- One side of a drone's landing gear: two legs and what joins them near the ground.
- Datum: ground level under the rotors' centre; x to the left, y to the rear, z up.
- Upper ends: two upright sockets at x = 146, y = ±229 mm. Their 22.1 mm bores run from z = 365 to a shoulder at 393 mm. An M4 bolt crosses each at z = 378 mm, square to the arm, which is splayed 32° from the cross axis.
- Rubber feet, 36 mm across and 20 mm long, stand at x = 199, y = -164 and 188 mm. They are stretched on over an end.
- A cross tie clamps round each leg at z = 237 mm, at x = 161, y = ±256 mm.
- A spreading disc reaches x = 134 mm and needs a free way out to the front.
- Landing: 530 N up at a front foot. In anything harder this part should yield before the frame.
- 2,000 a year; wet, corrosive dust.

One continuous tube replaces two legs, a runner and the joints between them. It is 22 mm outside with a 2.5 mm wall, and has ten bends of 50 mm radius.

From the sockets the legs run down and outward to knees near y = ±299 mm, then turn back under to the feet. The front foot is about 130 mm from its knee, so 530 N bends the tube with 69 N m. Its section modulus is 673 mm³, which gives 102 MPa.

I choose 6061 in the T4 temper. Its guaranteed yield is 110 MPa, so 530 N straight up passes narrowly, and drag or a harder landing should bend the skid first. It also takes these bends cold and needs no heat treatment afterwards.

Between the feet the runner steps up, to 64 mm clear of the ground, so the aircraft stands on its feet on uneven soil. The feet are threaded on after bending. A 4.2 mm hole near each end takes the cross bolt, and the tube is anodised.

The model, in build123d:

```python
"""Left skid."""

import math
from collections import namedtuple
from build123d import *

ROTOR_X, ROTOR_Y, ARM_Z = 707, 533, 430
SPLAY = 32  # arms, from the cross axis
ARM_LENGTH = 616  # fold to rotor axis
ROLL = 22  # of each fold about its arm: front arms fold downward, rear arms upward
RAIL_H = 50
FRAME_LOW = ARM_Z - RAIL_H / 2
LEG_D = 22
LEG_WALL = 2.5
FOOT_D = 36
LEG_BEND = 50  # as tight as aluminium tube goes
LEG_X = 146
LEG_Y = 229
SKID_Y = 12
FOOT_X = 199
LEG = [(LEG_X, LEG_Y, 393), (LEG_X, LEG_Y, 311), (184, 299, 120)]  # top, bend, knee
RUNNER = [(FOOT_X, 242, FOOT_D / 2), (FOOT_X, 130, FOOT_D / 2), (190, 78, 75)]
LEG_BOLT_Z = 378
Z = Vector(0, 0, 1)
CUT = Mode.SUBTRACT
PITCH = {3: 0.5, 4: 0.7, 5: 0.8, 6: 1, 8: 1.25, 12: 1.75}
Hole = namedtuple("Hole", "at way d depth kind", defaults=["drill"])  # kind: drill, through, flat, ream, ream blind, tap, tap through


def sin(a):
    return math.sin(math.radians(a))


def cos(a):
    return math.cos(math.radians(a))


def drill(holes):
    """Cuts holes; threads are plain, the drill runs out under blind threads and fits, and reamed mouths are chamfered."""
    tools = []
    for h in holes:
        r, plane = h.d / 2, Plane(h.at, z_dir=h.way)
        mouth = [(r + 0.3, 0), (r, 0.3)] if h.kind.startswith("ream") else [(r, 0)]
        end = [(r - PITCH[h.d] / 2, h.depth + k * PITCH[h.d]) for k in (0, 3)] if h.kind == "tap" else [(r, h.depth + 2)] * (h.kind == "ream blind")
        profile = [(0, 0), *mouth, (r, h.depth), *end, (0, end[-1][1] if end else h.depth)]
        tools.append(Solid.revolve(Face(Wire.make_polygon([on(plane, a, 0, b) for a, b in profile])), 360, Axis(h.at, h.way)))
    add(tools, mode=CUT)


def fold_plane(sx, sy):
    along = Vector(sx * cos(SPLAY), sy * sin(SPLAY), 0)
    inward = Vector(sx * sin(SPLAY), -sy * cos(SPLAY), 0) * cos(ROLL) + Z * (sy * sin(ROLL))
    return Plane(Vector(sx * ROTOR_X, sy * ROTOR_Y, ARM_Z) - along * ARM_LENGTH, x_dir=along, z_dir=along.cross(inward))


def socket_plane(sx, sy):
    """Where a leg's axis meets the beam's underside; X along the arm."""
    return Plane((sx * LEG_X, sy * LEG_Y, FRAME_LOW), x_dir=fold_plane(sx, sy).x_dir, z_dir=Z)


def on(plane, x, y, z):
    return plane.from_local_coords((x, y, z))


def rounded_path(corners, radius):
    """(point, direction) at both ends of a path and at the ends of each of its bends."""
    c = [Vector(p) for p in corners]
    ways = [(b - a).normalized() for a, b in zip(c, c[1:])]
    path = [(c[0], ways[0])]
    for p, a, b in zip(c[1:], ways, ways[1:]):
        reach = radius * math.tan(math.radians(a.get_angle(b)) / 2)
        path += [(p - a * reach, a), (p + b * reach, b)]
    return [*path, (c[-1], ways[-1])]


def skid_corners(sx):
    """From the front end to the rear end."""
    half = lambda sy: [Vector(sx * x, sy * y, z) for x, y, z in LEG] + [Vector(sx * x, SKID_Y + sy * y, z) for x, y, z in RUNNER]
    return half(-1) + half(1)[::-1]


def skid_holes(sx):
    return [Hole(on(p, 0, LEG_D / 2, LEG_BOLT_Z - FRAME_LOW), -p.y_dir, 4.2, LEG_D, "through") for p in (socket_plane(sx, 1), socket_plane(sx, -1))]


sx = 1

path = rounded_path(skid_corners(sx), LEG_BEND)
edges = [Edge.make_tangent_arc(a, way, b) if k % 2 else Edge.make_line(a, b) for k, ((a, way), (b, _)) in enumerate(zip(path, path[1:]))]
with BuildPart() as p:
    with BuildSketch(Plane(path[0][0], z_dir=path[0][1])):
        Circle(LEG_D / 2)
        Circle(LEG_D / 2 - LEG_WALL, mode=CUT)
    sweep(path=Wire(edges))
    drill(skid_holes(sx))

result = p.part
```
